- Keeps a shaft-mounted gearbox from turning with the axle it drives, while letting it follow the axle's small movements.
- Datum: the output axis and the gearbox's mounting face.
- Gearbox: a spigot of 80 mm, 4 mm high, and four M8 holes, 19 mm deep, on a 115 mm circle, at 45° to the line toward the anchor.
- Anchor: a post parallel to the axis, 150 mm from it. Its end is 14 mm in front of the mounting face.
- A rubber-metal bush, 12 × 25 × 20 mm, is bolted against the post's end.
- Room: 22 mm between the mounting face and the screw heads of a bearing housing.
- Torque: 185 N m at the peak, both ways.
- Damp, salty hall.
- Yearly need: 40.

185 N m on 150 mm puts 1.2 kN on the post. That is little for steel, so the arm can be one flat plate, laser-cut from S355 and painted, with the bush's eye reamed.

The outline is a 145 mm disc round the gearbox screws, drawn in by two tangents to a 50 mm eye. An 81 mm hole clears the spigot, and the four screws locate the plate. The eye leaves 12.5 mm on each side of the 25 mm bush: 200 mm² in all, or 6 MPa.

The bush's middle lies 4 mm in front of the gearbox. An 8 mm plate on the mounting face has its own middle there, so the bush is pressed in centrally and the pull stays in the plate's plane. Plate and screw heads together need about 13 of the 22 mm.

CAD program (build123d, mm):

```python
"""Travel torque arm."""

import math
from build123d import *

CLEAR = {5: 5.5, 6: 6.6, 8: 9, 10: 11, 12: 13.5, 16: 17.5, 20: 22}
ARM_T, ARM_REACH, ARM_D, ARM_EYE = 8, 150, 145, 50
TRAVEL_BUSH = (12, 25, 20)
TRAVEL_SPIGOT = 80
TRAVEL_PCD = 115


def polar(r, angle):
    return r * math.cos(math.radians(angle)), r * math.sin(math.radians(angle))


def corners(pcd):
    """Four places on a pitch circle, at 45 degrees."""
    return [polar(pcd / 2, a) for a in (45, 135, 225, 315)]


d = ARM_D
hole = TRAVEL_SPIGOT + 1
pcd = TRAVEL_PCD
screw = 8
reach = ARM_REACH
eye = ARM_EYE
bush = TRAVEL_BUSH[1]
t = ARM_T

lean = math.degrees(math.acos((d - eye) / 2 / reach))
big, small = polar(d / 2, lean), polar(eye / 2, lean)
with BuildPart() as arm:
    with BuildSketch():
        with BuildLine():
            ThreePointArc(big, (-d / 2, 0), (big[0], -big[1]))
            ThreePointArc((reach + small[0], -small[1]), (reach + eye / 2, 0), (reach + small[0], small[1]))
            for s in (-1, 1):
                Line((big[0], s * big[1]), (reach + small[0], s * small[1]))
        make_face()
        Circle(hole / 2, mode=Mode.SUBTRACT)
        with Locations(*corners(pcd)):
            Circle(CLEAR[screw] / 2, mode=Mode.SUBTRACT)
        with Locations((reach, 0)):
            Circle(bush / 2, mode=Mode.SUBTRACT)
    extrude(amount=t)

result = arm.part
```
